The keypad of a clean-room pass box goes into its panel from outside as one unit. This part is its front: it covers the cut-out and frames display and keys.

Positions are from the centre of the cut-out, which is 150 x 45 mm.

- Display module, 58 x 38 mm, centred at x = -35.5. Its outermost 1.5 mm should be hidden. A clear window is bonded behind the opening.
- Six round keys with 10 mm stems at x = 11.5, 32 and 52.5, y = 10.5 and -10.5. They slide 0.25 mm and need guiding here. Behind the plate each has a 12 mm collar, 0.3 mm clear of a 2 mm foam seal that is bonded to the plate's back.
- The keypad's circuit board hangs on six M3 studs welded to this part's back, at x = -70, 0 and 70, y = 17.5 and -17.5.
- Another cover begins 31 mm above the centre.
- Keys are pressed with a few newtons; gloved hands push harder.
- It is wiped with 70% isopropyl alcohol and should stand out from the bare steel round it.
- Two per box, 1,200 a year.

I use a flat plate of 1.5 mm 304, laser cut and painted grey so that it reads as a control panel against bare steel. At 158 x 53 it laps the cut-out by 4 mm on every side, which gives it a seat to be bonded on, and its upper edge stays 4.5 mm below the next cover.

The display opening is 55 x 35 and hides 1.5 mm of the module all round. The key holes are 10.3 mm, so a stem has 0.15 mm a side: enough to slide freely after painting, and close enough to keep the key centred. The hole alone does not keep it straight: in 1.5 mm of plate a stem could lean about 8°. Its collar meets the foam behind after about 3°, but the foam is too soft to stop a finger: squeezed by a third, it pushes back with less than 1 N round the whole collar. A key pushed at its rim can therefore tip until the hole's edges stop it. This must be tried with gloves on the first plate: the key must still work its switch and come back.

Between the display opening and the nearest key hole 14 mm of plate remain, room for the clear window's bonded edge and the two middle studs behind. The studs are welded on before the plate is painted. The plate is stiff enough for gloved thumbs without any fold, and its 1.5 mm corners leave no sharp point.

CAD program (FreeCAD, mm):

```python
"""Fascia."""

import FreeCAD as App
import Part
from FreeCAD import Vector

FASCIA = (158, 53)
FASCIA_T = 1.5
DISPLAY_X = -35.5
DISPLAY = (55, 35)
KEY_D = 10
KEY_X = 32
KEY_PITCH = (20.5, 21)
KEY_PLAY = 0.3
KEYS = [(KEY_X + i * KEY_PITCH[0], j * KEY_PITCH[1] / 2) for j in (1, -1) for i in (-1, 0, 1)]


def rounded_plate(width, height, radius, x=0):
    box = Part.makeBox(width, height, FASCIA_T, Vector(x - width / 2, -height / 2, 0))
    corners = [e for e in box.Edges if abs(e.CenterOfMass.z - FASCIA_T / 2) < 1e-6]
    return box.makeFillet(radius, corners)


fascia = rounded_plate(*FASCIA, 1.5)
display = rounded_plate(*DISPLAY, 1, x=DISPLAY_X)
keys = [Part.makeCylinder((KEY_D + KEY_PLAY) / 2, FASCIA_T, Vector(x, y, 0)) for x, y in KEYS]

result = fascia.cut([display] + keys)
Part.show(result)
```
